Oil mist leaves the cabin through a round port of 200 mm in the rear wall, a painted steel sheet 2.28 mm thick. Design the connection on the outside of that port. The customer pushes a flexible 200 mm duct over it and holds the duct with a band clamp about 20 mm wide. The duct may hang on its outer end with 50 N. The port's centre lies 195 mm below the wall's top edge, and 150 mm are free behind the wall. The air carries oil, so nothing should stand in its way or let oil creep out at the wall. Forty a year.

Forty short rings a year do not pay for a spinning or pressing tool. I roll a strip of 2.28 mm DC01 to a ring and weld its seam. The strip is 60 mm wide and about π · 196.7 = 618 mm long.

The outside is 199 mm. A 200 mm duct is about 200 mm inside and its wire does not stretch, so a ring with the port's own bore of 200 mm, and thus 204.6 mm outside, would be some 4.6 mm too large for it. The bore comes to 194.4 mm. The ring sits in the port with 0.5 mm of play all round, flush with the wall's inner face, and is welded all round from outside; the air meets no lip, and loses about 5.5% of the port's area. I grind the ring's own seam flush on the outside, so that it passes the port and the duct. Of the ring's 60 mm, 57.7 mm stand out behind the wall. They take the 20 mm band with room to push the duct well past it, and use less than half of the space there.

With the same thickness as the wall, the ring can be welded to it all round without burning through either, and that weld keeps the oil in. The duct's 50 N is nothing for a closed ring. It is painted together with the wall.

The model, in CadQuery:

```python
"""Extraction collar."""

import cadquery as cq

SHEET = 2.28
OUTSIDE_D = 199  # enters the 200 mm duct and the 200 mm port

# z = 0 is the wall's outer face; the ring starts flush with the inner one
result = (
    cq.Workplane("XY", origin=(0, 0, -SHEET))
    .circle(OUTSIDE_D / 2)
    .circle(OUTSIDE_D / 2 - SHEET)
    .extrude(60)
)
```
